- Hangs the filter element under an air regulator's valve and guides the valve's tail. Datum: the body's hub face, z = 0, upward.
- Body: M24x1.5 female, 10.5 mm deep above the datum.
- Swirl ring: 13 mm high, bore 24.3 mm at the top and 24.6 mm at the bottom, to be clamped against the hub.
- Element: 30 x 22 mm, 45 mm long, below the ring.
- Baffle under the element: M12x1.5 female, reaching 29.5 mm up from the element's lower end; removed by hand while this part stays.
- Valve: head 15.5 mm across, down to z = 6.7 when open. Its 9.6 mm tail slides in a 10 mm bore; the tail's O-ring travels from z = -1.8 to -4.8, its end to z = -7.8.
- Return spring: 5.7 mm outside, 3.7 mm inside, seated at z = -11, up to 57 N. The bore also sees 14 bar.
- Air rises from inside the element to the valve through at least 100 mm².
- Wet, oily air, 5 to 50 °C. 60,000 a year.

Wet air, two threads and a sliding seal suit POM, which takes up little water and slides well. It is moulded, with both threads formed by unscrewing sleeves.

A central cup forms the 10 mm bore. Its draft changes the diameter by only 0.06 mm over the O-ring's travel. A short pin on its floor centres the return spring. Four ribs, 1.6 mm thick, hang the cup in a 19 mm bore and leave about 128 mm² for the air. The narrowest place is higher up, where the open valve's head dips 1.3 mm into the holder's mouth: about 106 mm², just over the 100 mm² needed.

The 30 mm flange, 2.5 mm thick, clamps the swirl ring above and seats the element below, with a 21.8 mm spigot to centre it. The M24 thread is 10 mm long: 8 mm stand above the ring and 2 mm run on down inside it. If the thread started level with the ring's top, then with a ring moulded 0.1 mm short the 24 mm shank would meet the hub first and the ring would stay loose. The 2 mm allow one turn, 1.5 mm, for the thread's run-out and leave 0.5 mm for a short ring. A hollow rod hangs 42 mm below the flange's upper face and carries 25.5 mm of M12x1.5.

Above that thread the rod is a 13 mm hexagon. The holder is tightened by it to 3 Nm, so the finger-tight baffle comes off first.

The model, in build123d:

```python
"""Filter holder; z = 0 is the flange's upper face, 13 mm below the body's hub face."""

from math import radians, tan
from build123d import *

DRAFT = 0.6
HOLDER_D = 24
CUP_BORE = 10
SWIRL_H = 13
HOLDER_H = 21
HOLDER_RUN_OUT = 2  # the M24 thread runs on this far below the swirl ring's top, so that a short ring is clamped too
HOLDER_BORE = 19
HOLDER_FLANGE = 2.5
CUP_FLOOR = 2
CUP_H = 16
ROD_D = 12
ROD_L = 42
ELEMENT_D = 30
ELEMENT_BORE = 22
ROD_THREAD = 25.5
ROD_AF = 13
ON = (Align.CENTER, Align.CENTER, Align.MIN)
CUT = Mode.SUBTRACT


def lean(length, angle=DRAFT):
    return length * tan(radians(angle))


def turned(*points):
    """An outline of (radius, height) revolved about z; a third number rounds that corner."""
    with BuildPart() as part:
        with BuildSketch(Plane.XZ) as outline:
            Polygon(*[p[:2] for p in points], align=None)
            for r, z, radius in (p for p in points if len(p) == 3):
                fillet(outline.vertices().sort_by_distance((r, z, 0))[0], radius)
        revolve(axis=Axis.Z)
    return part.part


bore, cup, rod, spigot = HOLDER_BORE / 2, CUP_BORE / 2, ROD_D / 2, ELEMENT_BORE / 2 - 0.1
with BuildPart() as holder:
    add(turned((bore + 0.1, -HOLDER_FLANGE - 2), (spigot - 0.1, -HOLDER_FLANGE - 2), (spigot, -HOLDER_FLANGE), (ELEMENT_D / 2, -HOLDER_FLANGE),
               (ELEMENT_D / 2, 0), (HOLDER_D / 2 + lean(SWIRL_H - HOLDER_RUN_OUT), 0), (HOLDER_D / 2, SWIRL_H - HOLDER_RUN_OUT),
               (HOLDER_D / 2, HOLDER_H), (bore + 0.2, HOLDER_H), (bore, 0)))
    # Balance cup and the hollow rod for the baffle, hung on four ribs
    add(turned((0, 0), (3.3, 0), (3.3 + lean(ROD_L), -ROD_L), (rod, -ROD_L), (rod, ROD_THREAD - ROD_L), (rod + 0.3, 0), (cup + 1.6, 0),
               (cup + 1.3, CUP_H), (cup + 0.5, CUP_H), (cup + 0.05, CUP_H - 1), (cup - 0.07, CUP_FLOOR), (0, CUP_FLOOR)))
    # Hexagon by which it is tightened to 3 Nm, so that the finger-tight baffle comes off first
    with BuildSketch():
        RegularPolygon(ROD_AF / 2, 6, major_radius=False)
        Circle(rod - 1, mode=CUT)
    extrude(amount=ROD_THREAD + 2 - ROD_L, taper=0.5)
    with Locations((0, 0, CUP_FLOOR)):
        Cone(1.7, 1.5, 1.5, align=ON)
    with BuildSketch(), PolarLocations((bore + cup + 1.5) / 2, 4, 45):
        Rectangle(bore - cup, 1.6)
    extrude(amount=CUP_H - 2, taper=DRAFT)

result = holder.part
```
